Two fixed steel pins carry the gears of a servo, and each needs its foot anchored in a plate of glass-filled nylon. Datum: the face on which the lowest gear on the pin turns, z = 0.

The pin is hardened, 1.996 to 2.000 mm in diameter. The plate has a 5.0 mm seat; its top face is at z = -0.4 and the room ends at z = -2.7. Keep within 7 mm across above the plate, since a gear turns round it. The gear's lower face runs on your part in grease.

A stall loads the pin's foot sideways with about 300 N. One pin stands right above the motor's shaft with nothing under it, so it must never slip down. A similar bush with a 7.0 mm flange, in which the pin slides, fits the same seat size elsewhere; the two mustn't be mixed up. We need 100,000 a year.

On bare nylon, a 2 mm pin would press with 300 / (2 × 2.3) = 65 MPa. A brass bush, 5 mm across, spreads that to under 30 MPa, and its face gives the gear a metal surface to run on. C360 turns quickly from bar.

The bore is 1.975 mm, H8, so it is 0.007 to 0.025 mm tight on every pin within tolerance. That press alone keeps the upper pin off the motor's shaft. A 0.15 mm lead-in at the flange starts the pin straight.

The body is 5.04 mm, knurled, for a 0.04 mm press in the seat, with a chamfer at its lower end. With a total length of 2.6 mm it stops 0.1 mm short of the room's end, so the flange always seats first. The flange fills the 0.4 mm between plate and gear and so sets the gear's height. At 6.4 mm across, it can be told from the 7.0 mm one.

CAD program (CadQuery, mm):

```python
"""Plate bush."""

import cadquery as cq

LEAD_IN = 0.15
BUSH_D = 5.04
BUSH_LENGTH = 2.6
FLANGE_T = 0.4
PLATE_BUSH = (1.975, 6.4)


def bush(bore, flange_d):
    # The flange's face is at z = 0
    # Its body is knurled and drawn plain
    return (
        cq.Workplane("XY")
        .circle(BUSH_D / 2)
        .extrude(-BUSH_LENGTH)
        .faces("<Z")
        .edges()
        .chamfer(LEAD_IN)
        .faces(">Z")
        .workplane()
        .circle(flange_d / 2)
        .extrude(-FLANGE_T)
        .faces(">Z")
        .workplane()
        .cskHole(bore, bore + 2 * LEAD_IN, 90)
    )


result = bush(*PLATE_BUSH)
```
